In the pedestal of a robot, a rubber-like stop pad between two steel plates hangs in a pocket that opens downward. Design what keeps them in and lets them be changed from below.

Measured from the waist axis on the deck's underside, with 0° through the pocket's middle:
- Pocket: radii 136 to 179, 14.3° to each side.
- The steel plates span radii 137 to 178 at the pocket's two ends and stop 1 mm inside the deck's surface.
- The pad stops 6 mm inside it. The pocket's floor is as cast, and the pad must sit firmly on it. This floor is only a ledge from radius 167 to 179; inward of it the pocket is open above.
- The deck is 25 thick and solid outward from radius 58. Bolt heads with 30 mm washers stand at radius 98, 18° to each side.
- Weight held: about 0.6 kg. Stop forces run sideways into the pocket's walls.
- 400 a year.

The part holds up 6 N, and the thrust of a set screw, which is far more. A flat plate is enough if that screw is turned gently: 5 mm S355, laser-cut and zinc-plated.

Its head follows the pocket, from radius 137 to 178 and 14° to each side, and so lies under the pad and both steel plates. A stem 20 wide runs inward between the two bolt heads, 5 mm clear of their washers. Two M6 screws at radii 85 and 111 hold it to the deck. Both lie on one line toward the axis, so they resist the head's weight as a pair and stop the plate from swinging.

The pad's height above a cast floor varies, and a fixed plate would leave it loose. An M6 thread through the head at radius 169, under the ledge, takes a set screw that crosses the 6 mm gap and presses the pad home.

Its thrust bends the stem at the outer M6 screw, 58 mm away. Across that hole 13.4 mm of width is left, which yields at about 340 N, and 0.4 N m on the key is enough for that. So turn the set screw until the pad sits on the ledge, then a quarter turn more and no further. That moves it 0.25 mm, which bends the stem with 190 N at most, or 200 MPa. Threadlocker keeps it there.

Corners are rounded R3. With two screws out, everything comes down.

The part in build123d (millimetres):

```python
"""Waist keeper, drawn upside down: Z = 0 lies against the deck's underside, and Z points down."""

import math
from dataclasses import dataclass
from types import SimpleNamespace as Sizes
from build123d import *

@dataclass
class Holes:
    """Like holes. Each place is a mouth, with Z out of the metal."""
    places: list
    d: float
    depth: float
    thread: float = 0        # tapped length
    recess: tuple = (0, 0)   # counterbore: diameter, depth
    sink: float = 0          # diameter of a 90 degree countersink
    reamed: bool = False
    pitch: float = 0         # of a fine thread
    point: float = 140       # angle of the drill

    @property
    def drill(self):
        return self.d - self.pitch if self.pitch else TAP_DRILL[self.d] if self.thread else round(round(self.d) - (0.2 if self.d > 5 else 0.1), 1) if self.reamed else self.d

    def seats(self, frame=Location()):
        """Where the heads of the screws bear."""
        return [frame * p * Pos(0, 0, -self.recess[1] - SUNK * bool(self.sink and not self.thread)) for p in self.places]


def polar(r, angle):
    return r * math.cos(math.radians(angle)), r * math.sin(math.radians(angle))


def from_above(z, points, frame=Location()):
    return [frame * Pos(x, y, z) for x, y in points]


def tapped(places, d, length, through=False):
    return Holes(places, d, length if through else length + math.ceil(3 * PITCH[d]), thread=length)


PITCH = {3: 0.5, 4: 0.7, 5: 0.8, 6: 1, 8: 1.25, 10: 1.5, 12: 1.75, 16: 2, 20: 2.5}
TAP_DRILL = {3: 2.5, 4: 3.3, 5: 4.2, 6: 5, 8: 6.8, 10: 8.5, 12: 10.2, 16: 14, 20: 17.5}
CLEARANCE = {3: 3.4, 4: 4.5, 5: 5.5, 6: 6.6, 8: 9, 10: 11, 12: 13.5, 16: 17.5, 20: 22}
SUNK = 0.4        # countersunk heads lie under the surface
UNREAMED = 0.5    # at the floor of a reamed hole
WAIST_TURN = -13
TRAVEL = {"J1": 160, "J2": 140, "J3": 165, "wrist": 540}        # each way from the middle
MAIN = Sizes(name="Main", case_r=160, flange=48, body_r=135, length=112, carrier_r=120, bolt=12, bolt_r=148, out_bolt=16, out_r=98,
             seal_r=172.5, well_r=167, deck=25, washer=(8.5, 15, 3), dog=20, dog_r=11, pocket_r=179, shoe=10, pad=60, rim_bolt=8)
LONG_BOLTS, SHORT_BOLTS = range(60, 301, 30), (30, 330)
POCKET_PLAY = 1
KEEPER_STEM, KEEPER_SCREWS, KEEPER_TAIL = 20, 26, 7
STOPS = {"Waist": Sizes(lug=180, travel=TRAVEL["J1"], half=14), "Shoulder": Sizes(lug=145, travel=TRAVEL["J2"], half=20), "Elbow": Sizes(lug=0, travel=TRAVEL["J3"], half=10)}
FRAME_130 = Sizes(side=130, flange=14, corner_r=82.5, bolt=8, bolt_r=72.5, pilot_r=55, shaft_r=12, key=(8, 7, 3), module=2.5, hub_r=23, lobe=45, lobe_r=24,
                  power=(10, 28), power_size=23)
PINION_TEETH = 24
GEAR_TEETH = 60
GEAR_CASE = 58
CASE_RIM = 16
CASE_WINDOW_R = 90
FOOT = Rot(0, 0, 90)                                   # X to the rear
WAIST = FOOT * Rot(0, 0, WAIST_TURN)
TURRET_FOOT = 385
FLIP = Rot(180, 0, 0)


def drive(name, at, size, motor, length, case_r, lobed):
    """The sizes of one main drive: reducer, gear case and motor."""
    offset = motor.module * (PINION_TEETH + GEAR_TEETH) / 2
    lobes = [(offset + motor.lobe, side * motor.lobe, motor.lobe_r) for side in (-1, 1)]
    return Sizes(name=name, at=at, size=size, motor=motor, length=length, offset=offset, motor_at=at * Pos(offset, 0, -GEAR_CASE),
                 outline=[(0, 0, case_r), *[(x, y, r + CASE_RIM) for x, y, r in lobes if lobed]], window=[(0, 0, CASE_WINDOW_R), *lobes],
                 bolts=[polar(size.bolt_r, a) for a in LONG_BOLTS], short_bolts=[polar(size.bolt_r, a) for a in SHORT_BOLTS],
                 dowels=[polar(size.bolt_r, a) for a in (105, 255)])


J1_IN_FOOT = J1_IN_TURRET = Pos(0, 0, TURRET_FOOT - GEAR_CASE) * FLIP
J1 = drive("Waist", WAIST * J1_IN_TURRET, MAIN, FRAME_130, 240, 192, False)
SHEET = 5


def keeper_screws(size):
    return [(size.out_r + side * KEEPER_SCREWS / 2, 0) for side in (-1, 1)]


def keeper_hole(size):
    """For a set screw that presses the pad home on the floor of its cast pocket."""
    return tapped(from_above(SHEET, [(size.well_r + 2, 0)]), 6, SHEET, through=True)


def chamfered(section):
    """The corners of a turned section, with its chamfers cut."""
    points = []
    for before, corner, after in zip([section[-1], *section], section, [*section[1:], section[0]]):
        at = Vector(*corner[:2])
        ends = [at + (Vector(*n[:2]) - at).normalized() * corner[2] for n in (before, after)] if len(corner) > 2 else [at]
        points += [(p.X, p.Y) for p in ends]
    return points


def turned(section, frame=Location(), mode=Mode.ADD):
    """Revolves a section about the frame's Z."""
    with BuildSketch(Plane(frame * Rot(90, 0, 0))) as half:
        Polygon(*chamfered(section), align=None)
    revolve(half.sketch, Axis(frame), mode=mode)


def drilled(*patterns):
    for h in patterns:
        wide, deep = h.recess
        full = h.thread or h.depth - UNREAMED * h.reamed
        mouth = [(wide / 2, 0), (wide / 2, -deep), (h.d / 2, -deep)] if deep else [(h.sink / 2, 0), (h.d / 2, (h.d - h.sink) / 2)] if h.sink else [(h.d / 2, 0)]
        point = [(h.drill / 2, -full), (h.drill / 2, -h.depth), (0, -h.depth - h.drill / 2 / math.tan(math.radians(h.point / 2)))] if h.depth > full else [(0, -full)]
        with BuildPart(mode=Mode.PRIVATE) as hole:
            turned([(0, 0), *mouth, (h.d / 2, -full), *point])
        add([p * hole.part for p in h.places], mode=Mode.SUBTRACT)


def sector(inner, outer, half):
    """A part of a ring that lies so many degrees to each side of X."""
    with BuildSketch() as outline:
        with BuildLine():
            for r, side in ((inner, -half), (outer, half)):
                CenterArc((0, 0), r, -half, 2 * half)
                Line(polar(inner, side), polar(outer, side))
        make_face()
    return outline.sketch


def flat_piece(outline, thick, windows=(), screws=(), screw=6):
    """A plate or gasket with its windows and clearance holes."""
    with BuildPart() as plate:
        with BuildSketch():
            add(outline)
            for window in windows:
                add(window, mode=Mode.SUBTRACT)
            if screws:
                with Locations(*screws):
                    Circle(CLEARANCE[screw] / 2, mode=Mode.SUBTRACT)
        extrude(amount=thick)
    return plate.part


def keeper_blank(j):
    s = j.size
    neck, tail = s.body_r + 2 * POCKET_PLAY, keeper_screws(s)[0][0] - KEEPER_TAIL
    with BuildSketch() as outline:
        add(sector(neck, s.pocket_r - POCKET_PLAY, STOPS[j.name].half))
        with Locations((tail, 0)):
            Rectangle(s.bolt_r - tail, KEEPER_STEM, align=(Align.MIN, Align.CENTER))
        fillet(outline.vertices(), 3)
    return flat_piece(outline.sketch, SHEET, screws=keeper_screws(s))


j = J1

with BuildPart() as plate:
    add(keeper_blank(j))
    drilled(keeper_hole(j.size))

result = plate.part
```
